- Job: guide a cable harness through the hollow centre of a robot's waist drive, and keep it off the spinning parts.
- Datum: the reducer's upper rear face, with depths measured downward on the waist axis.
- That face turns with the harness's upper end. It has three M4 threads on a 64 mm circle.
- Between 1.5 and 91.5 mm down, a shaft and a belt wheel with a 36 mm bore spin round the part at up to 4,800 rpm. The wheel's six M3 screw heads, on a 42 mm circle, stand out below it and spin down to 94.5 mm.
- The harness fills a circle of 27.5 mm. A plug of 19 x 13 mm must be drawn through.
- The harness twists by ±170° and rubs on both mouths.
- Dry, greased cores; no load but the harness's pull.
- 400 pieces a year.

The part sits between loose cable cores and a shaft at 4,800 rpm. It should be smooth, and harmless if it ever touches the shaft. Acetal does both and turns easily, so tube and flange are one turned piece.

The bore is 28 mm, just over the harness's 27.5. The outside is 34 mm, which gives a 3 mm wall and leaves 1 mm all round inside the 36 mm bore.

The tube reaches 102 mm down. It ends 10.5 mm past the belt wheel and 7.5 mm past the wheel's screw heads, so the cores leave it clear of anything that spins.

Both mouths are flared, since a sharp edge would cut the cores as they twist.

The flange is 76 mm across and 6 mm thick. It carries three M4 screws on the 64 mm circle, with their heads well outside the mouth.

CAD program (build123d, mm):

```python
"""Waist tube."""

import math
from typing import NamedTuple
from build123d import *

CUT = Mode.SUBTRACT
WAYS = {"+x": (1, 0, 0), "-x": (-1, 0, 0), "+y": (0, 1, 0), "-y": (0, -1, 0), "+z": (0, 0, 1), "-z": (0, 0, -1)}
PITCH = {3: 0.5, 4: 0.7, 5: 0.8, 6: 1, 8: 1.25, 10: 1.5, 12: 1.75}
CLEAR = {3: 3.4, 4: 4.5, 5: 5.5, 6: 6.6, 8: 9, 10: 11, 12: 13.5}
COUNTERBORE = {3: 6.5, 4: 8, 5: 10, 6: 11, 8: 14, 10: 18, 12: 24}
SUNK_HEAD = 2.24  # ISO 10642: head diameter over thread diameter


class Screws(NamedTuple):
    """A set of screws of class 10.9, fitted with thread locker. Each seat lies under a head, with z pointing out; grip is what they pass before their thread."""
    d: int
    length: float
    grip: float
    seats: list
    standard: str = "ISO4762"

    @property
    def mouths(self):
        return [seat * Pos(0, 0, -self.grip) for seat in self.seats]

    @property
    def tapped(self):
        return math.ceil(2 * (self.length - self.grip + 1.5 * PITCH[self.d])) / 2

    def moved(self, place):
        return self._replace(seats=[place * seat for seat in self.seats])


def spots(way, level, at=((0, 0),)):
    """Places that face that way, at that level along its axis; at holds their other two coordinates."""
    k = "xyz".index(way[1])
    return [Location(Plane((*p[:k], level, *p[k:]), (0, 1, 0) if k == 0 else (1, 0, 0), WAYS[way])) for p in at]


def spot(way, level, *at):
    return spots(way, level, [at or (0, 0)])[0]


def ring(pcd, count, start=0, about=(0, 0)):
    turns = [math.radians(start + 360 * k / count) for k in range(count)]
    return [(about[0] + pcd / 2 * math.cos(t), about[1] + pcd / 2 * math.sin(t)) for t in turns]


def outline(*corners):
    """A polygon; a third number at a corner is its radius."""
    with BuildSketch() as sketch:
        with BuildLine():
            Polyline(*[c[:2] for c in corners], close=True)
        make_face()
        for corner in corners:
            if len(corner) > 2 and corner[2]:
                fillet(sketch.vertices().sort_by_distance((*corner[:2], 0))[0], corner[2])
    return sketch.sketch


def laid(sketch, axis, level):
    """The sketch, set across the axis: its coordinates are (y, z), (x, z) or (x, y)."""
    return {"x": Plane.YZ.offset(level), "y": Plane.XZ.offset(-level), "z": Plane.XY.offset(level)}[axis] * sketch


def spun(*corners, mode=Mode.ADD):
    """Revolves the profile (radius, z) about z."""
    revolve(laid(outline(*corners), "y", 0), Axis.Z, mode=mode)


def sink(places, *profile):
    """Cuts a round hole of that profile (radius, z) at each place."""
    with BuildPart(mode=Mode.PRIVATE) as cutter:
        spun((0, profile[0][1]), *profile, (0, profile[-1][1]))
    add([place * cutter.part for place in places], mode=CUT)


def clear(screws, sunk=0):
    """Clearance holes through the grip; a counterbore that runs so far out from the seat, or the head's countersink."""
    r, head = CLEAR[screws.d] / 2, SUNK_HEAD * screws.d / 2
    if screws.standard == "ISO10642":
        mouth = [(head, sunk)] * bool(sunk) + [(head, 0), (r, r - head)]
    else:
        mouth = [(COUNTERBORE[screws.d] / 2, sunk), (COUNTERBORE[screws.d] / 2, 0)] * bool(sunk) + [(r, 0)]
    sink(screws.seats, *mouth, (r, -screws.grip))


class Gear(NamedTuple):
    """Sealed strain wave unit with its own crossed roller bearing; where a belt drives it, its input runs on bearings of its own.
    Its levels are depths from its output face into the unit. The waist's unit is mounted with that face down, so its rear face lies above."""
    series: str
    size: int
    ratio: int
    rated: float  # N m, for its full life at 2000 rpm
    continuous: float  # N m, the limit for the average torque
    peak: float
    od: float
    flange: tuple
    pcd: float
    count: int
    screw: int
    body: float
    proud: float
    length: float
    out_d: float
    out_pcd: float
    out_count: int
    out_screw: int
    shaft: float
    hollow: float
    dowels: tuple  # their holes in the output: diameter, circle and count
    grams: tuple  # housing, output, input

    @property
    def cup(self):
        """The flexspline's radius, and the level of its mouth."""
        return min(1.25 * self.size, self.out_d / 2 - 1), (11 if self.hollow else 3.5) - self.length


WAIST_GEAR = Gear("high-torque", 32, 80, 153, 217, 395, 147, (14, 25), 132, 12, 5, 115, 4, 57.5, 97, 72, 12, 5, 48, 36, (6, 72, 2), (2660, 1040, 660))
WAIST_OUT_Z = 182
WAIST_TUBE = (34, 28, 102)
TUBE_FLANGE = (76, 6)
WAIST_TUBE_AT = spot("+z", WAIST_OUT_Z + WAIST_GEAR.length)
WAIST_TUBE_SCREWS = Screws(4, 12, TUBE_FLANGE[1], spots("+z", TUBE_FLANGE[1], ring(64, 3))).moved(WAIST_TUBE_AT)
sizes = WAIST_TUBE
flange_sizes = TUBE_FLANGE
screws = WAIST_TUBE_SCREWS.moved(WAIST_TUBE_AT.inverse())

(outer, inner, long), (flange, thick) = sizes, flange_sizes
flare = (outer - inner) / 3
with BuildPart() as tube:
    spun((inner / 2, flare / math.tan(math.radians(30)) - long), (inner / 2 + flare, -long), (outer / 2 - 0.2, -long), (outer / 2, 0.2 - long), (outer / 2, 0), (flange / 2, 0), (flange / 2, thick),
         (inner / 2 + 3, thick), (inner / 2 + 1, thick - 1), (inner / 2, thick - 3))
    clear(screws)

result = tube.part
```
